The rod links a pump's lever block to its hand grip. Datum: the lever's pivot, 60.5 mm in front of the machine's column.

The block has a 9.1 mm socket, 22.5 mm deep, its mouth 40 mm from the pivot. At rest the socket's axis passes through the pivot and points forward, 12° above horizontal. Two 3 mm holes cross it, parallel to the pivot, 9 and 17 mm in from the mouth.

The grip is 49 mm long and up to 21.5 mm thick, with an M10 thread 20 mm long. At rest it should stand nearly upright within 180 mm of the column, with 30 mm of finger room to the pump's front, which is 31.5 mm ahead of the pivot. Working torque is 16 N·m, for at most 120 N at the grip's middle; abuse is 200 N there. Shop air, oily hands. 10,000 yearly.

Torque and pull ask for at least 133 mm from pivot to grip. A straight rod of that length would stand too far out, so the rod has one bend of 68°, which leaves the grip leaning 10° from upright. Its middle is 170 mm from the pivot, its outer side 160 mm from the column, and about 40 mm is free for fingers.

The abuse load bends the rod with 29 N·m at the socket's mouth. On a 9 mm section that is 400 MPa, so the C45 is hardened and tempered after bending, then zinc-plated.

The bend's inside radius is 13.5 mm, one and a half diameters. It starts 32 mm from the inner end, 10 mm outside the block and clear of the two 3 mm pin holes. These lie across the middle of the section, where bending stress is lowest. The M10 thread is rolled up from the 9 mm bar.

CAD program (CadQuery, mm):

```python
"""Lever rod.

The origin is the rod's inner end, 18 mm from the lever's pivot. Z runs out along the socket's axis;
the bend turns towards -Y, which is upwards on the pump.
"""

import math

import cadquery as cq

BLOCK_TOP = 40
ROD = 9
ROD_IN = 22
ROD_RISE, ROD_R, ROD_BEND, ROD_RUN, ROD_THREAD = 32, 18, 68, 120.5, 20
ROD_PIN, ROD_PINS = 3, (23, 31)  # ISO 8752: 3.4 across when free, drawn as fitted
GRIP_THREAD = 10
CHAMFER = 0.5
ROD_END = (
    cq.Location((0, -ROD_R, ROD_RISE))
    * cq.Location((0, 0, 0), (1, 0, 0), ROD_BEND)
    * cq.Location((0, ROD_R, ROD_RUN - ROD_THREAD))
)


def on_bend(angle):
    """Point of the bend's centre line, as (y, z)."""
    a = math.radians(angle)
    return (-ROD_R + ROD_R * math.cos(a), ROD_RISE + ROD_R * math.sin(a))


path = (
    cq.Workplane("YZ")
    .moveTo(0, 0)
    .lineTo(0, ROD_RISE)
    .threePointArc(on_bend(ROD_BEND / 2), on_bend(ROD_BEND))
    .polarLine(ROD_RUN - ROD_THREAD, 90 + ROD_BEND)
)
thread = cq.Workplane(cq.Plane(ROD_END)).circle(GRIP_THREAD / 2).extrude(ROD_THREAD)
pins = (
    cq.Workplane("YZ")
    .pushPoints([(0, z - BLOCK_TOP + ROD_IN) for z in ROD_PINS])
    .circle(ROD_PIN / 2)
    .extrude(ROD, both=True)
)

rod = (
    cq.Workplane("XY")
    .circle(ROD / 2)
    .sweep(path)
    .union(thread)
    .faces("<Z or >Z")
    .edges()
    .chamfer(CHAMFER)
    .cut(pins)
)

result = rod
```
